- Pivot that holds a swinging trip wire to a sprinkler's lever for good, with steady friction.
- Datum: the lever's outer face, z outward.
- The lever is 0.91 mm strip with a 2.3 mm hole, open behind.
- The wire is 1.4 mm thick and has an eye of 3.2 mm bore; it lies on the lever.
- A wave washer, 7 mm outside and 3.2 mm bore, lies on the eye and must be held at a height of 0.6 mm.
- The user swings the wire through 125 degrees by hand. In use it is pushed with up to 2.1 N and must not lift by itself.
- Rain, grit and hose water.
- One for each product: 100,000 a year.

Friction depends on how far the wave washer is squeezed, and riveting by itself would not control that. So the rivet has a shoulder, 3.1 mm in diameter and 2.0 mm long: the wire's 1.4 mm plus the washer's 0.6. The shoulder lands on the lever, and however hard the tail is set, the squeeze stays the same.

The tail is 2.2 mm in diameter, passes through the strip and is upset behind it to 3.3 mm, 0.5 mm wider a side than the hole.

The head is 5.6 mm across and 1.6 mm high, with a rounded edge for the fingers. It takes less than two diameters of 3.1 mm wire to form, so cold heading suits it, without waste. Stainless 304 is soft enough to upset and does not rust against the lever.

The part in FreeCAD (millimetres):

```python
"""Wire rivet."""

import FreeCAD as App
import Part
from FreeCAD import Vector

WAVE_GAP = 0.6
TRIP_WIRE_D = 1.4
THIN = 0.91
RIVET_TAIL_D, RIVET_SHOULDER_D, RIVET_GRIP, RIVET_SET = 2.2, 3.1, TRIP_WIRE_D + WAVE_GAP, (3.3, 1)
HEAD_R, HEAD_H = 2.8, 1.6
HEAD_UNDER_FILLET, HEAD_TOP_FILLET = 0.2, 1.3

tail = RIVET_SET
head_top = RIVET_GRIP + HEAD_H

# A round body about z, closed square to the axis at both ends.
shank = Part.makeCylinder(RIVET_TAIL_D / 2, THIN, Vector(0, 0, -THIN))
shoulder = Part.makeCylinder(RIVET_SHOULDER_D / 2, RIVET_GRIP)
head = Part.makeCylinder(HEAD_R, HEAD_H, Vector(0, 0, RIVET_GRIP))
under_edges = [e for e in head.Edges if e.CenterOfMass.z < RIVET_GRIP + 0.01]
head = head.makeFillet(HEAD_UNDER_FILLET, under_edges)
top_edges = [e for e in head.Edges if e.CenterOfMass.z > head_top - 0.01]
head = head.makeFillet(HEAD_TOP_FILLET, top_edges)

set_tail = Part.makeCylinder(tail[0] / 2, tail[1], Vector(0, 0, -THIN - tail[1]))

result = shank.multiFuse([shoulder, head, set_tail]).removeSplitter()
Part.show(result)
```
